This door closes the belly of a toy dog over three AA cells, which lie side by side 15.8 mm apart; a child mustn't open it without a tool, and its screw has to stay with it. From the middle of the bay's mouth, with x along the cells, the recess runs from x -29.75 to 55.5, is 49.8 mm wide and 1.5 mm deep, and has 5 mm corners at the far end; beyond its near edge, two openings 6.4 mm wide and 2.3 mm high, at y ±7.9, lead on to ledges 2 mm deep, level with the door's inner face. At x 50.5 the chassis has a pilot for a 2.3 mm screw, at the bottom of a pocket 7.4 mm across and 2.2 mm deep, while partitions between the cells end 4.5 mm above the door and contacts stand at x ±27, 2.3 mm above it, behind ribs that begin at x ±26 and end 2.5 mm above it; the floor is only 3 mm below, and 100,000 are needed a year.

One screw has to hold a door 85 mm long, so the other end hooks in. Two tongues, 6 mm wide and 2 mm thick, reach 1.9 mm over the ledges. Their tips are chamfered so that the door can swing in.

It is moulded in ABS, 1.5 mm thick to lie flush in its recess, with 0.15 mm of play all round. A flat plate that thin would bow under a thumb. The gaps between round cells are free space, so a rib 1.2 mm wide and 3.4 mm high runs along each, 1.1 mm short of the partition above it. At that height both ribs stop short of the contacts; toward the tongues they run on beneath them, 2 mm high.

Round the screw, a 7 mm cup rises 1.8 mm into the chassis pocket. The head sinks into a well and bears on a 1.3 mm floor. That leaves 0.4 mm in the pocket for a retaining washer, which keeps the screw on the door.

CAD program (CadQuery, mm):

```python
"""Battery door."""

import math
import cadquery as cq

THIN = 1.5
DRAFT = 0.6
CLEAR = 2.5
WELL = 4.8
TUBE = 7.0
GUIDE = 0.5
CELL_PITCH = 15.8
BAY_L = 56.5
DOOR_T = 1.5
DOOR_CUP = 1.8
DOOR_TONGUE, DOOR_LEDGE, DOOR_RIB = (6, 2, 2.4), 2, (1.2, 3.4)  # width and thickness of a tongue, and how far its root reaches in from the recess's near edge; depth of the ledge under it; width and height of a rib
CONTACT_BACK = 0.8
BAY_X = -30
DOOR_SCREW_X, DOOR_END = 20.5, 25.5
LEAN = math.tan(math.radians(DRAFT))
PLATE_X = BAY_L / 2 - CONTACT_BACK  # the back of a contact, from the bay's middle


def cell_rows(cells):
    return [(k - (cells - 1) / 2) * CELL_PITCH for k in range(cells)]


def bay_half(cells):
    return cells * CELL_PITCH / 2 - 0.3


def door_plate(cells, end, grow, root, tip):
    half = bay_half(cells) + THIN + grow
    return (
        cq.Workplane("XY", origin=((end - BAY_L / 2 - THIN) / 2, 0, root))
        .rect(end + BAY_L / 2 + THIN + 2 * grow, 2 * half)
        .extrude(tip - root)
        .edges("|Z and >X")
        .fillet(5 + grow)
    )


def ribs(x0, x1, width, height):
    """A rib between each two cells, which narrows toward its top by the draft."""
    return (
        cq.Workplane("XY")
        .pushPoints([((x0 + x1) / 2, y) for y in cell_rows(cells - 1)])
        .rect(x1 - x0, width)
        .extrude(height, taper=DRAFT)
    )


cells = 3
end = DOOR_END - BAY_X
screw_x = DOOR_SCREW_X - BAY_X

x, (wide, thick, root), (rib_w, rib_h) = -BAY_L / 2 - THIN, DOOR_TONGUE, DOOR_RIB
tip, reach = x - DOOR_LEDGE + 0.1, PLATE_X - 2

lid = door_plate(cells, end, -0.15, -DOOR_T, 0)

for y in cell_rows(2):
    tongue = (
        cq.Workplane("XZ", origin=(0, y + wide / 2, 0))
        .polyline([(tip, 0), (x + root, 0), (x + root, thick), (tip + GUIDE, thick), (tip, thick - GUIDE)])
        .close()
        .extrude(wide)
    )
    lid = lid.union(tongue)

lid = lid.union(ribs(x + THIN + 0.3, reach, rib_w, thick))
lid = lid.union(ribs(-reach, reach, rib_w, rib_h))
lid = lid.union(cq.Workplane("XY", origin=(screw_x, 0, 0)).circle(TUBE / 2).extrude(DOOR_CUP))

# The well and clearance hole of a screw that bears on a floor between the joint and the outside.
outside, floor = -DOOR_T - 1, DOOR_CUP - 1.3
well = cq.Solid.makeCone(
    WELL / 2 + (floor - outside) * LEAN, WELL / 2, floor - outside, cq.Vector(screw_x, 0, outside), cq.Vector(0, 0, 1)
)
clearance = cq.Workplane("XY", origin=(screw_x, 0, floor - 1)).circle(CLEAR / 2).extrude(DOOR_CUP - floor + 2)
lid = lid.cut(cq.Workplane(obj=well)).cut(clearance)

result = lid
```
